The frame of a guarded table machine needs horizontal members that run from front to rear, in its base, its guard and its roof.

- Each spans 1,320 mm between the flat faces of two 40 mm square members.
- Those members have a slot down the middle of each face: 8.2 mm wide at the mouth, with 2 mm lips and 20.2 mm of room behind. A 7 mm hole through the member lets a key reach the slot where the rail meets it.
- In many positions a 40 mm square upright butts against the rail at 660 mm from either end. It has an M8 button-head screw in its end, which the rail must hold and a 5 mm hex key must reach.
- Panes, clips and boxes are fixed along it at places not yet settled, with fittings for the same slot.
- The heaviest thing fixed to its slots is an electrical box of about 8 kg, shared with a second rail.
- 120 a year, all alike, for indoor use.

Fittings may come anywhere along the rail, so I use 40 mm slotted profile in 6063-T6, the same section as its neighbours. It is bought anodised, so a sawn length needs no paint or welding.

The length is 1,320 mm, square at both ends. The core is tapped M8, 22 mm deep, at each end. A button-head screw goes in there, its head slides into the neighbour's slot, and a key through the neighbour's 7 mm hole tightens it. An M8 x 20 screw with its head behind the 2 mm lip enters 18 mm, so 4 mm of thread is spare.

The upright's screw head slides into the rail's own slot. One 7 mm hole straight through at 660 mm lets the 5 mm key reach it from the far side. Rails without an upright get the hole too: one part made in one jig is simpler than two kinds on the shelf.

The part in CadQuery (millimetres):

```python
"""Side rail."""

import cadquery as cq

P = 40
SLOT, LIP, SLOT_ROOM, SLOT_FLOOR, FLOOR_W = 8.2, 2, 20.2, 6.2, 10.4  # inside of the slot
CORE, VOID, VOID_WALL = 6.8, 7, 1.5
KEY_HOLE, END_THREAD = 7, 22  # way for the hex key, and thread in a rail's end
DEPTH = 1400
SIDE_L = DEPTH - 2 * P


def slot_section():
    """A slot that opens toward +x, from the core."""
    half, flank = P / 2, SLOT_FLOOR + (SLOT_ROOM - FLOOR_W) / 2
    side = [(half, SLOT / 2), (half - LIP, SLOT / 2), (half - LIP, SLOT_ROOM / 2), (flank, SLOT_ROOM / 2), (SLOT_FLOOR, FLOOR_W / 2)]
    return [*side, *[(u, -v) for u, v in reversed(side)]]


def profile(length):
    """A length of profile on z."""
    pitch = P - 2 * VOID_WALL - VOID
    body = (
        cq.Workplane("XY")
        .rect(P, P)
        .extrude(length)
        .edges("|Z")
        .fillet(1.5)
        .faces(">Z")
        .workplane()
        .hole(CORE)
        .rarray(pitch, pitch, 2, 2)
        .rect(VOID, VOID)
        .cutThruAll()
    )
    slot = cq.Workplane("XY").polyline(slot_section()).close().extrude(length)
    for angle in (0, 90, 180, 270):
        body = body.cut(slot.rotate((0, 0, 0), (0, 0, 1), angle))
    return body


# M8 in both ends
threads = (
    cq.Workplane("XY")
    .circle(8 / 2)
    .extrude(END_THREAD)
    .union(cq.Workplane("XY", origin=(0, 0, SIDE_L)).circle(8 / 2).extrude(-END_THREAD))
)
key_hole = cq.Workplane("YZ", origin=(0, 0, SIDE_L / 2)).circle(KEY_HOLE / 2).extrude(P / 2, both=True)

result = profile(SIDE_L).cut(threads).cut(key_hole)
```
